The fork joins a robot's forearm to its bending wrist. Datum: wrist centre, x forward, y along the bend axis.

The forearm's face is at x = -156, with M8 screws at y = ±54, z = ±46 and 6 mm dowels at y = ±58, z = 20. Two pinions lie along x at y = ±37.5, z = -20. Behind x = -127 they carry 45 mm gears, as does the x axis. Each has a 35 mm bearing at -117 to -101, with a 0.5 mm shim behind it, and a 26 mm needle bearing at -78 to -62. Their thrust reaches 3.7 kN.

A 116 mm tilt housing swings ±120° between y = ±19.5. Its seals, 6 mm wide, measure 112 mm (from y = -21 outward) and 118 mm (from 21). The housing swings a tool flange with it, 63 mm across, with its back 73 mm from the centre. Ring gears turn in the cheeks: 104 mm at y = -54 to -44, and 110 mm at y = 44 to 54. A 47 mm bearing sits at y = -71.5 to -55.5, closed by a 56 mm cap. A side cover with a 118 mm pilot seats at y = 56, on six M5 on 131 mm. Peak torques: 90 N m about y, 120 about x. Keep it light. 1,500 a year.

It rides at the end of the arm, so it is aluminium, A356, cast in sand with cores for the gear rooms and the hollow between the cheeks.

The seats of cover, seals and bearing all open toward the side cover and shrink with depth: 118, 112 and 47 mm. One tool can therefore cut them in line from one side, which keeps the bend axis straight. The pinions' bores, the dowel holes and the M8 threads are all cut from the forearm's face, the datum.

A pinion's two bearings are 39 mm apart between centres. A step in the bore takes its thrust one way, and a circlip the other way. The groove's side has 115 mm², so 3.7 kN press on it with 32 MPa.

Both bearing seats are drawn tight, since aluminium grows more than steel when the gears run warm.

The screws' rows are 92 mm apart. The 90 N m alone add 0.5 kN to each of two screws.

The model, in FreeCAD:

```python
"""Wrist fork."""

import math

import FreeCAD as App
import Part
from FreeCAD import Vector


def circle(pcd, count, first=0.0, about=(0, 0)):
    """Places evenly spaced on a pitch circle."""
    turns = [math.radians(first + 360 * k / count) for k in range(count)]
    return [(about[0] + pcd / 2 * math.cos(t), about[1] + pcd / 2 * math.sin(t)) for t in turns]


def polar(radius, angle, about=(0, 0)):
    return circle(2 * radius, 1, angle, about)[0]


def grid(us, vs, about=(0, 0)):
    return [(about[0] + u, about[1] + v) for u in us for v in vs]


CENTRE = [(0, 0)]
PITCH = {3: 0.5, 4: 0.7, 5: 0.8, 6: 1.0, 8: 1.25, 10: 1.5, 12: 1.75, 16: 2.0, 20: 1.5}
LEAD_IN = 0.5
PRESS = 0.02  # interference of a press fit, on the diameter
TIGHT = 0.04  # the same for the needle bearings, whose aluminium seats grow when warm
DOWEL_HOLE = 6.02  # of a pair of dowels, one slips into a hole and one into a slot
DOWEL_SLOT = (8, DOWEL_HOLE, 3)
SHIM = 0.5  # nominal; each is chosen on assembly, to set a preload or a mesh
STOCK = 3  # left on a casting's face for machining
DRILL_POINT = 140
MARK_DEPTH = 2  # each axis has a pair of zero marks, on which its turn counter is set: grooves in castings, dots in turned faces


def centres(a, b):
    return a[0] * (a[1] + b[1]) / 2


def tip(teeth):
    return teeth[0] * (teeth[1] + 2)


WRIST_TEETH = (1.25, 34)  # module, count
WRIST_FACE = -156  # from the wrist's centre
WRIST_SCREWS = grid((-54, 54), (-46, 46))
WRIST_DOWELS = [(-58, 20), (58, 20)]
PINION_DROP = 20  # the offset of the wrist's hypoid pinions
PINION_ANGLE = math.degrees(math.asin(PINION_DROP / centres(WRIST_TEETH, WRIST_TEETH)))
PINION_5_AT, PINION_6_AT = PINIONS = [polar(centres(WRIST_TEETH, WRIST_TEETH), a) for a in (-PINION_ANGLE, 180 + PINION_ANGLE)]
FORK_ROWS = [(WRIST_FACE - STOCK, -69, 69, -57, 57, 22), (-135, -69, 68, -57, 57, 21), (-95, -68, 60, -55, 55, 16), (-55, -66, 55, -53, 53, 14), (-5, -60, 54, -56, 56, 14)]
FORK_GAP, FORK_FACE, NEAR_BORE, FORK_BORE, COVER_D, EAR_D = 20, 56, 112, 118, 134, 15
NEAR_CHEEK = [(0, -FORK_GAP), (122, -FORK_GAP), (121, -48), (119, -57), (110, -64), (82, -70), (74, -77), (69, -79), (0, -79)]
FAR_CHEEK = [(0, FORK_GAP), (128, FORK_GAP), (COVER_D - 1, 34), (COVER_D, FORK_FACE + STOCK), (0, FORK_FACE + STOCK)]
FORK_HOLLOW = [(-142, 59), (-125, 51), (-75, 44), (-2, 35)]  # it lets the flange swing back
RING_6_Y = -71.5
RING_BOSS_Y = RING_6_Y + 16  # level with the 47 mm bearing; the shoulder under that bearing takes the thrust along the bend axis
COVER_SCREWS = circle(131, 6)
GEAR_ROOM_X, PINION_CLIP_X = -123, -117 - SHIM
CIRCLIPS = {32: (33.7, 1.2, 2.4), 35: (37, 1.5, 3.4)}  # groove to DIN 472, thickness, width; only the 35 mm one is used here
# kind, side, size, start, end, places
FORK_CUTS = [
    ("face", "-X", 0, WRIST_FACE - STOCK, WRIST_FACE, CENTRE),
    ("bore", "-X", tip(WRIST_TEETH) + 2, WRIST_FACE, GEAR_ROOM_X, PINIONS),
    ("seat", "-X", 35 - 1.5 * PRESS, GEAR_ROOM_X, -101, PINIONS),  # P6, which still holds the ring when the fork is warm
    ("groove", "-X", CIRCLIPS[35][0], PINION_CLIP_X - CIRCLIPS[35][1], PINION_CLIP_X + 0.1, PINIONS),
    ("seat", "-X", 26 - TIGHT, -101, -62, PINIONS),
    ("drill", "-X", 20.5, -62, -40, PINIONS),
    ("tap", "-X", 8, WRIST_FACE, WRIST_FACE + 18, WRIST_SCREWS),
    ("ream", "-X", DOWEL_HOLE, WRIST_FACE, WRIST_FACE + 8, WRIST_DOWELS[:1]),
    ("pocket", "-X", DOWEL_SLOT, WRIST_FACE, WRIST_FACE + 8, WRIST_DOWELS[1:]),
    ("bore", "+Y", 150, FORK_FACE + STOCK, FORK_FACE, CENTRE),
    ("seat", "+Y", FORK_BORE, FORK_FACE, FORK_GAP - 1, CENTRE),
    ("bore", "+Y", FORK_BORE - 0.4, FORK_GAP - 1, -FORK_GAP - 1, CENTRE),  # room for the tilt housing, wherever the core lay
    ("seat", "+Y", NEAR_BORE, -FORK_GAP - 1, -27, CENTRE),
    ("bore", "+Y", 60, -54, RING_BOSS_Y, CENTRE),
    ("seat", "+Y", 47 - PRESS, RING_BOSS_Y, RING_6_Y, CENTRE),
    ("tap", "+Y", 5, FORK_FACE, FORK_FACE - 11, COVER_SCREWS),
    ("bore", "-Y", 6, -79, -77, [polar(29, 235)]),  # to lever the cap out
    ("seat", "-Y", 56, -79, -74.5, CENTRE),
    ("bore", "-Y", 43, -74.5, RING_6_Y + 1, CENTRE),
]


def across(axis, level, place):
    """A point of the plane across an axis; its place is the other two coordinates, in order."""
    u, v = place
    return Vector(level, u, v) if axis == "X" else Vector(u, level, v)


def way(side):
    return Vector(*[(side[-1] == a) * (-1 if side[0] == "-" else 1) for a in "XYZ"])


def rounded(corners, radii):
    """A closed wire through the corners, each with its own radius."""
    bends = []
    for before, corner, after, radius in zip(corners[-1:] + corners[:-1], corners, corners[1:] + corners[:1], radii):
        if not radius:
            bends.append((corner, None, corner))
            continue
        back = (before - corner).normalize()
        on = (after - corner).normalize()
        half = back.getAngle(on) / 2
        reach = radius / math.tan(half)
        middle = corner + (back + on).normalize() * (radius / math.sin(half) - radius)
        bends.append((corner + back * reach, middle, corner + on * reach))
    edges = []
    for (start, middle, end), following in zip(bends, bends[1:] + bends[:1]):
        if middle is not None:
            edges.append(Part.Arc(start, middle, end).toShape())
        edges.append(Part.LineSegment(end, following[0]).toShape())
    return Part.Wire(edges)


def prism(axis, points, start, end, radius=0):
    corners = [across(axis, start, p) for p in points]
    return Part.Face(rounded(corners, [radius] * len(corners))).extrude(way(axis) * (end - start))


def spun(side, points, place=(0, 0), level=0, soft=False):
    """A body of revolution through (diameter, level). soft: its blunt corners flow into each other."""
    origin = across(side[-1], level, place)
    axis = way(side)
    x_dir = way("Y" if side[-1] == "X" else "X")
    corners = [origin + x_dir * (d / 2) + axis * z for d, z in points]
    radii = [0] * len(corners)
    if soft:
        for i in range(1, len(corners) - 1):
            before, corner, after = corners[i - 1:i + 2]
            bend = math.degrees((corner - before).getAngle(after - corner))
            if 3 < bend < 60:
                reach = min(0.45 * (corner - before).Length, 0.45 * (after - corner).Length, 12)
                radii[i] = reach / math.tan(math.radians(bend / 2))
    return Part.Face(rounded(corners, radii)).revolve(origin, axis, 360)


def even(rows, count=11):
    """Rows at even steps, on curves that pass through the given ones and never overshoot them."""
    rates = [[(v - u) / (b[0] - a[0]) for u, v in zip(a, b)] for a, b in zip(rows, rows[1:])]
    slopes = [rates[0], *([2 * p * q / (p + q) if p * q > 0 else 0 for p, q in zip(a, b)] for a, b in zip(rates, rates[1:])), rates[-1]]
    for i in range(count):
        level = rows[0][0] + (rows[-1][0] - rows[0][0]) * i / (count - 1)
        k = sum(row[0] <= level for row in rows[1:-1])
        h = rows[k + 1][0] - rows[k][0]
        t = (level - rows[k][0]) / h
        yield [(1 + 2 * t) * (1 - t) ** 2 * a + t * (1 - t) ** 2 * h * p + t * t * (3 - 2 * t) * b + t * t * (t - 1) * h * q
               for a, b, p, q in zip(rows[k], rows[k + 1], slopes[k], slopes[k + 1])]


def flow(axis, rows):
    """A smooth body through its rows."""
    sections = []
    for level, u0, u1, v0, v1, radius in even(rows):
        corners = [across(axis, level, p) for p in ((u0, v0), (u1, v0), (u1, v1), (u0, v1))]
        sections.append(rounded(corners, [radius] * 4))
    return Part.makeLoft(sections, True, False, False, 8)


def blend(a, b, radius):
    """Joins two bodies and fillets the seam between them."""
    body = a.fuse(b)
    seam = []
    for e in body.Edges:
        middle = Part.Vertex(e.valueAt((e.FirstParameter + e.LastParameter) / 2))
        if all(middle.distToShape(s.Shells[0])[0] < 0.01 for s in (a, b)):
            seam.append(e)
    return body.makeFillet(radius, seam)


def drilled_depth(kind, size, depth):
    """How deep the drill goes ahead of a tap or reamer."""
    return depth + {"tap": 2.5 * PITCH.get(size, 0), "ream": 1}.get(kind, 0)


def drill_size(kind, size):
    return round(size - {"tap": PITCH.get(size, 0), "ream": 0.2}.get(kind, 0), 1)


def hole_section(kind, d, depth):
    """(diameter, z) of a round cut, with z = 0 at its mouth."""
    if kind in ("bore", "groove"):
        return [(0, 0), (d, 0), (d, -depth), (0, -depth)]
    if kind == "seat":
        return [(0, 0), (d + 2 * LEAD_IN, 0), (d, -LEAD_IN), (d, -depth), (0, -depth)]
    core, deep = drill_size(kind, d), drilled_depth(kind, d, depth)
    point = core / 2 / math.tan(math.radians(DRILL_POINT / 2))
    if kind == "drill":
        return [(0, 0), (d, 0), (d, -depth), (0, -depth - point)]
    return [(0, 0), (d, 0), (d, -depth), (core, -depth), (core, -deep), (0, -deep - point)]


def machine(piece, cuts):
    holes = []
    for kind, side, size, start, end, places in cuts:
        if kind == "face":
            piece = piece.cut(Part.makeBox(2 * (end - start), 2000, 2000, Vector(2 * start - end, -1000, -1000)))
        elif kind == "pocket":
            width, height, radius = size
            for u, v in places:
                u0, u1, v0, v1 = u - width / 2, u + width / 2, v - height / 2, v + height / 2
                piece = piece.cut(prism(side[1], [(u0, v0), (u1, v0), (u1, v1), (u0, v1)], start, end, radius))
        else:
            section = hole_section(kind, size, abs(end - start))
            holes += [spun(side, section, place, start) for place in places]
    return piece.cut(holes).removeSplitter()


def zero_mark(y, z, length):
    """A V-groove along Y."""
    vee = [(0, z - MARK_DEPTH), (2 * MARK_DEPTH, z + MARK_DEPTH), (-2 * MARK_DEPTH, z + MARK_DEPTH)]
    return prism("Y", vee, y - length / 2 - 1, y + length / 2 + 1)


def wrist_fork_casting():
    rim = Part.makeCylinder(64, 40 - FORK_GAP, Vector(0, -40, 0), Vector(0, 1, 0))
    hollows = [flow("X", [(x, -30, 30, *sorted((s * z, s * 90)), 8) for x, z in FORK_HOLLOW]).cut(rim) for s in (1, -1)]

    fork = blend(flow("X", FORK_ROWS), spun("Y", NEAR_CHEEK, soft=True), 4)
    fork = fork.cut(hollows)

    ear = [(0, 31), (6, 32), (EAR_D - 1, 39), (EAR_D, FORK_FACE + STOCK), (0, FORK_FACE + STOCK)]
    added = [spun("Y", FAR_CHEEK, soft=True)]
    added += [spun("Y", ear, place, soft=True) for place in COVER_SCREWS]
    added.append(spun("X", [(0, 0), (40, 0), (34, 50), (24, 60), (10, 62), (0, 62)], (PINION_6_AT[0] - 6, PINION_6_AT[1]), soft=True))  # the boss in line with the near pinion
    added.append(spun("Y", [(0, -49), (5, -48), (9, -44), (9, -36), (5, -32), (0, -31)], polar(59.5, -6), soft=True))  # the rib beside it
    for body in added:
        fork = fork.fuse(body)
    fork = fork.removeSplitter()

    for body in (
        Part.makeCylinder(60, 2 * FORK_GAP, Vector(0, -FORK_GAP, 0), Vector(0, 1, 0)),
        zero_mark(FORK_GAP + 5, 65, 12),
        spun("Y", [(0, 0), (108, 0), (108, -57), (60, -57), (56, -54), (0, -54)]),
        prism("X", [(24, 26), (-24, 26), (-50, -12), (-40, -38), (40, -38), (50, -12)], WRIST_FACE - STOCK, GEAR_ROOM_X, 8),
        prism("X", [(-11, -37), (11, -37), (14, 0), (52, 6), (48, 37), (-56, 37), (-58, 6), (-14, 0)], -132, -70, 5),
    ):
        fork = fork.cut(body)
    return fork


blank = wrist_fork_casting()
result = machine(blank, FORK_CUTS)
Part.show(result)
```
